In a pressure unloading valve, a spring holds a 6 mm ball on the edge of a 3.7 mm seat. Once oil has cracked it open, this piston must push it up to 0.6 mm off and keep it off until system pressure has dropped by 12 to 14%.

Distances run from the end plug, the rear stop. The guide has a honed 4 mm bore from 6 to 19.5 mm, with 6.5 mm counterbores before and after it. The floor at 6 mm is the forward stop; stroke is 1.5 mm. The seat's bore runs from 25.5 to 30.5 mm, and the shut ball's nearest point is at 29.86 mm. Pilot oil flows past the piston there.

System pressure, up to 350 bar, acts from behind; ahead it can fall almost to tank pressure. The ball pushes back with up to 424 N. Mineral oil, one million cycles, 3,000 a year.

The reload band comes from areas: 12.57 mm² of piston against 10.75 mm² of seat, a ratio of 1.17. Friction would disturb it, and a rubber ring would have to last a million strokes. So the piston seals by fit alone, with 0.008 mm of play on the diameter, paired with its guide. Three grooves even out the pressure round the land and stop it being pressed to one side.

That fit calls for 100Cr6, turned, hardened to 60 HRC and ground. A fourth groove beside the head gives the grinding wheel room to run out.

The 5.5 mm head is 4.5 mm long, which leaves the 1.5 mm stroke before it meets the guide's floor. There a plain head can miss the reload band: set above 260 bar, it rests on that floor and can shut the oil out from under its rim. Pressure then acts on up to 23.8 mm² instead of 12.57, and a valve set to 350 bar may not reload until 424/23.8 = 17.8 MPa, or 178 bar, which is 49% down. So the head's front face has two half-round slots, 1 mm wide and 0.5 mm deep, from the rim to the groove. Through them oil always reaches under the head, and the area stays at 12.57 mm². A 1 mm end mill cuts them from the sides before hardening. Overall length is 29.86 + 0.6 - 1.5 = 28.96 mm, so at rest the nose stands 0.9 mm clear and the ball can shut. The nose is 2.2 mm thick: it leaves 7 mm² of the seat's bore open to oil and carries 424/3.8 = 112 MPa along its shank. Its flat tip meets the ball at a point, where the pressure starts at about 4,900 MPa. That is above the 4,200 MPa usual for ball bearings at rest, so the ball will press a dent a few thousandths of a millimetre deep into the tip; this takes less than 0.01 mm off the lift.

The part in CadQuery (millimetres):

```python
"""Unloading piston."""

from math import sqrt
import cadquery as cq

BREAK = 0.2
EDGE = 0.5
PISTON_PLAY = 0.008
HEAD_FRONT = -49
END_L = 18
PISTON_D, SEAT_D, BALL_D = 4, 3.7, 6
PISTON_STROKE, BALL_LIFT = 1.5, 0.6  # set under 260 bar, the spring halts the piston short of its full stroke; 0.1 of lift already unloads the valve
PISTON_ROOT_D, PISTON_GROOVES_Z = 3.6, (8, 11.5, 15)  # they even out the pressure round the land
PISTON_HEAD_D, PISTON_HEAD_L, PISTON_NOSE_D, PISTON_NOSE_L = 5.5, 4.5, 2.2, 7.5
GUIDE_L = 25.5
SEAT_L = 5
BALANCE_W = 1
HEAD_SLOT_W = 1  # half-round, so half as deep; they let oil under the head when it rests on the guide's floor
GUIDE_Y = HEAD_FRONT + END_L
SEAT_Y = GUIDE_Y + GUIDE_L
WEB_Y = SEAT_Y + SEAT_L
BALL_Y = WEB_Y + sqrt(BALL_D**2 - SEAT_D**2) / 2
PISTON_L = round(BALL_Y - BALL_D / 2 + BALL_LIFT - PISTON_STROKE - GUIDE_Y, 2)


def spin(outline):
    """Revolves an outline of (diameter, z) about the z axis."""
    points = [(d / 2, z) for d, z in outline]
    return cq.Workplane("XZ").polyline(points).close().revolve(360, (0, 0, 0), (0, 1, 0))


def groove(root_d, outer_d, z, width):
    return cq.Workplane("XY", origin=(0, 0, z)).circle(outer_d / 2).circle(root_d / 2).extrude(width)


def piston_outline():
    d, shoulder = PISTON_D - PISTON_PLAY, PISTON_L - PISTON_NOSE_L
    return [(0, 0), (PISTON_HEAD_D - 2 * EDGE, 0), (PISTON_HEAD_D, EDGE), (PISTON_HEAD_D, PISTON_HEAD_L),
            (d, PISTON_HEAD_L), (d, shoulder - 2 * EDGE), (PISTON_NOSE_D, shoulder),
            (PISTON_NOSE_D, PISTON_L - BREAK), (PISTON_NOSE_D - 2 * BREAK, PISTON_L), (0, PISTON_L)]


def head_slots():
    """Two slots in the head's front face, from the rim to the groove."""
    ring = groove(PISTON_ROOT_D, PISTON_HEAD_D + HEAD_SLOT_W, PISTON_HEAD_L - HEAD_SLOT_W, HEAD_SLOT_W)
    cutter = cq.Workplane("YZ", origin=(-PISTON_HEAD_D, 0, PISTON_HEAD_L)).circle(HEAD_SLOT_W / 2).extrude(2 * PISTON_HEAD_D)
    return ring.intersect(cutter)


piston = spin(piston_outline())
for z in (PISTON_HEAD_L, *PISTON_GROOVES_Z):
    piston = piston.cut(groove(PISTON_ROOT_D, PISTON_D, z, BALANCE_W))
piston = piston.cut(head_slots())

result = piston
```
